This lever holds a circuit breaker's latch and lets it go. It turns on a 4 mm sleeve; positions are from that axis, with the breaker ON. A catch's tooth presses on it toward the axis with up to 10 N, 5.2 mm forward and 1.7 mm down, and must be free after 5° of turn. Three things can turn it: a 0.8 mm wire hook rising 9.2 mm behind the axis from 3.7 mm above it, a 1.3 mm striker rising 2.5 mm, 7.5 mm behind the axis, from 5.9 mm below it, and an add-on's finger, about 10 mm above. After freeing the tooth, the striker's blow must also lift a contact arm whose underside is 1.25 mm below the axis. Sideways, the arm lies 2.05 to 3.25 mm from the centre plane, the striker's middle 2.85 mm, the tooth 3.5 to 5.6 mm and the hook 4.35 to 7.15 mm. A small torsion spring returns the lever against a 2 mm post, 1.9 mm forward of the axis and 7.6 mm below it. 2,000,000 a year.

The tooth presses straight toward the axis, so I give it an arc of 5.5 mm radius to rest on. The load then has no lever to turn the part, and only friction and the return spring hold it. The arc runs 5° past the tooth, an overlap of 0.5 mm. The plate's lower front edge rests on the post, which sets this overlap. Moisture must not change that, so the material is PBT-GF30, moulded.

The plate is 1.2 mm thick and lies 4.4 to 5.6 mm from the centre plane, clear of the contact arm. A nose reaches over the hook, its underside 4 mm above the axis, and a horn stands up for the add-on's finger.

The striker works nearer the centre plane, so a pad extends sideways to 1.5 mm, over the striker and under the arm. Its top starts 14.5° below the arm: the latch is free long before the pad hits. A hub 6 mm across keeps the lever square on its sleeve, and a peg takes the spring's leg.

CAD program (CadQuery, mm):

```python
"""Trip lever, as it stands with the breaker ON.

The origin is on the sleeve's axis in the centre plane; x runs to the back, y up and z sideways.
"""

from math import asin, atan2, cos, degrees, dist, radians, sin
import cadquery as cq


def polar(radius, angle, centre=(0, 0)):
    return centre[0] + radius * cos(radians(angle)), centre[1] + radius * sin(radians(angle))


def turned(point, angle, centre=(0, 0)):
    return polar(point[1], angle + 90, polar(point[0], angle, centre))


def bearing(start, end):
    return degrees(atan2(end[1] - start[1], end[0] - start[0])) % 360


INSIDE = 7.7
PHASE = 2.65
PLAY = 0.1
SLEEVE_D = 4
RUNNING = 0.07
STRUT_R, STRUT_ON, LATCH_OVERLAP = 5.5, 198, 5
TRIP_W = (4.4, 5.6)
TRIP_HUB_R = 3
TAIL_END, TAIL_EDGE, NOSE_EDGE = 8.3, -5.5, 4  # where striker and hook meet the trip lever
HAMMER_GAP = 7.5  # the angle from the trip lever's pad to the resting arm
ARM_T = 1.2
OVERTRAVEL = 7
LATCH_SPRING_WIRE, LATCH_SPRING_R, LATCH_SPRING_TURNS = 0.35, 3.4, 3
LATCH_SPRING_AT = (310, 7.2)
PEG_R = 1


def peg(start, along):
    """Where a peg bears on the latch spring's first leg (along < 0) or last leg (along > 0)."""
    return turned((LATCH_SPRING_R + LATCH_SPRING_WIRE / 2 + PEG_R, along), start + (along > 0) * 360 * LATCH_SPRING_TURNS)


POST = peg(LATCH_SPRING_AT[0], -6.3)


def figure(start, end, *points):
    """A polygon extruded from z = start to z = end; a third number rounds a corner."""
    body = cq.Workplane("XY", origin=(0, 0, start)).polyline([point[:2] for point in points]).close().extrude(end - start)
    for x, y, *rounding in points:
        if rounding:
            corner = cq.selectors.NearestToPointSelector((x, y, (start + end) / 2))
            body = body.edges(corner).fillet(rounding[0])
    return body


def disc(start, end, centre, radius):
    return cq.Workplane("XY", origin=(0, 0, start)).center(*centre).circle(radius).extrude(end - start)


def fan(low, high, inner, outer, start, end):
    middle = (start + end) / 2
    return (
        cq.Workplane("XY", origin=(0, 0, low))
        .moveTo(*polar(inner, start))
        .threePointArc(polar(inner, middle), polar(inner, end))
        .lineTo(*polar(outer, end))
        .threePointArc(polar(outer, middle), polar(outer, start))
        .close()
        .extrude(high - low)
    )


low, high = TRIP_W
post = bearing((0, 0), POST) + degrees(asin((PEG_R + 0.02) / dist((0, 0), POST)))
hammer = [turned((x, -1.25), -OVERTRAVEL - HAMMER_GAP) for x in (8.8, 5.6)]

plate = (
    disc(low, high, (0, 0), TRIP_HUB_R)
    .union(fan(low, high, 2, STRUT_R, STRUT_ON - LATCH_OVERLAP, STRUT_ON + 30))  # the strut under the catch's tooth
    .union(figure(low, high, (0, 0), polar(9, post), (1, -8.9, 0.5), (3, TAIL_EDGE, 1), (TAIL_END, TAIL_EDGE),
                  (TAIL_END, -3.1, 0.5), (7.2, 0, 1), (7, NOSE_EDGE, 0.5), (10.4, NOSE_EDGE),
                  (10.4, NOSE_EDGE + 1.4, 0.6), (5.5, NOSE_EDGE + 1.4, 2), (1, 2)))
    .union(figure(low, high, (0, 2), (2.7, 3.4), (-0.5, 10.6, 0.8), (-2.4, 9.8, 0.8), (0, 5, 2)))  # the add-on's finger trips it here
)
part = (
    plate
    .union(disc(PHASE + ARM_T / 2 + PLAY, INSIDE - 2 * PLAY, (0, 0), TRIP_HUB_R))
    .union(figure(1.5, low, (5, TAIL_EDGE), (hammer[0][0], TAIL_EDGE), *hammer))  # the striker drives this pad on against the contact arm
    .union(disc(high, 7, peg(LATCH_SPRING_AT[0], 4), PEG_R))
    .cut(disc(0, INSIDE, (0, 0), SLEEVE_D / 2 + RUNNING))
)

result = part
```
